- This is the lips of a toy cube: it frames the slot where a child pushes in a game card.
- Datum: centre of the slot, on the outer face of the front wall. Sizes in mm.
- Opening in the wall: 44.2 x 6.6 with round ends, split along its long axis between two shells. The wall is 2 to 2.1 thick.
- Behind it: an inner frame, from 1.6 above the centre line upward, whose front face lies 3.55 in; below the line, the edge of a card guide, 3.6 in.
- Also behind the wall: two 8 magnets, centred 13.5 to each side and 7.4 below.
- Card: 39 wide, 1.1 thick, on the centre line. A bank card, 54 wide, must not go in.
- Load: a badly aimed card, jabbed with 30 N; fingers that try to pull the piece out.
- 30,000 a year.

Since the opening is split between two shells, they can trap this piece as they close, with no screw or glue. A flange of 19 x 8.8 mm at the back overlaps the wall by 1.1 mm above and below, so it can't be pulled out. It is kept that short to stay between the magnets.

The body is 44 x 6.4 mm at its back, with 0.1 mm of play all round, and 3.7 mm deep. It stands 0.3 mm proud of the wall and ends 0.15 mm before the frame and 0.2 mm before the card guide, which back its upper and lower lips when a card is jabbed at them.

The slot is 40 x 2.4 mm at its narrowest: between its round ends the card has 0.37 mm to spare on each side, and it is far too narrow for a bank card. A 1.3 mm round at its mouth opens the entry to 5 mm high, which helps a small child to aim.

I mould it in ABS, parted at its back, with the gate on the hidden flange. Straight sides would drag in the mould, so the outer sides and those of the slot have 0.5 degrees of draft: the outside narrows toward the front, by 0.03 mm a side, and the slot widens from its round toward the back, by 0.02 mm a side. At the face of the wall the play is thus 0.13 mm.

The part in CadQuery (millimetres):

```python
"""Mouth bezel."""

import math
import cadquery as cq

MOUTH_W = 44
MOUTH_H = 6.4
MOUTH_RIM = 2
MOUTH_ROUND = 1.3  # at the entry of the slot
BEZEL_DEPTH = 3.7
BEZEL_FLANGE = (19, 8.8, 1.15)  # between the two front magnets
DRAFT = 0.5  # degrees


def make_mouth_bezel():
    """Lies on its back: z points out of the cube, and z = 0 is 3.4 behind the outer face of the wall."""
    # Narrowest where the round at its entry ends, and wider toward the back
    widening = 2 * (BEZEL_DEPTH - MOUTH_ROUND) * math.tan(math.radians(DRAFT))
    slot = (
        cq.Workplane("XY")
        .slot2D(MOUTH_W - 2 * MOUTH_RIM + widening, MOUTH_H - 2 * MOUTH_RIM + widening)
        .extrude(BEZEL_DEPTH, taper=DRAFT)
    )
    bezel = (
        cq.Workplane("XY")
        .slot2D(MOUTH_W, MOUTH_H)
        .extrude(BEZEL_DEPTH, taper=DRAFT)
        .faces(">Z")
        .edges()
        .fillet(0.5)
    )
    # Flange, trapped between the walls and the frame
    flange = (
        cq.Workplane("XY")
        .placeSketch(cq.Sketch().rect(*BEZEL_FLANGE[:2]).vertices().fillet(0.8))
        .extrude(BEZEL_FLANGE[2], taper=DRAFT)
    )
    bezel = bezel.union(flange).cut(slot)
    entry = bezel.faces(">Z").val().innerWires()[0].Edges()
    return bezel.newObject(entry).fillet(MOUTH_ROUND)


result = make_mouth_bezel()
```
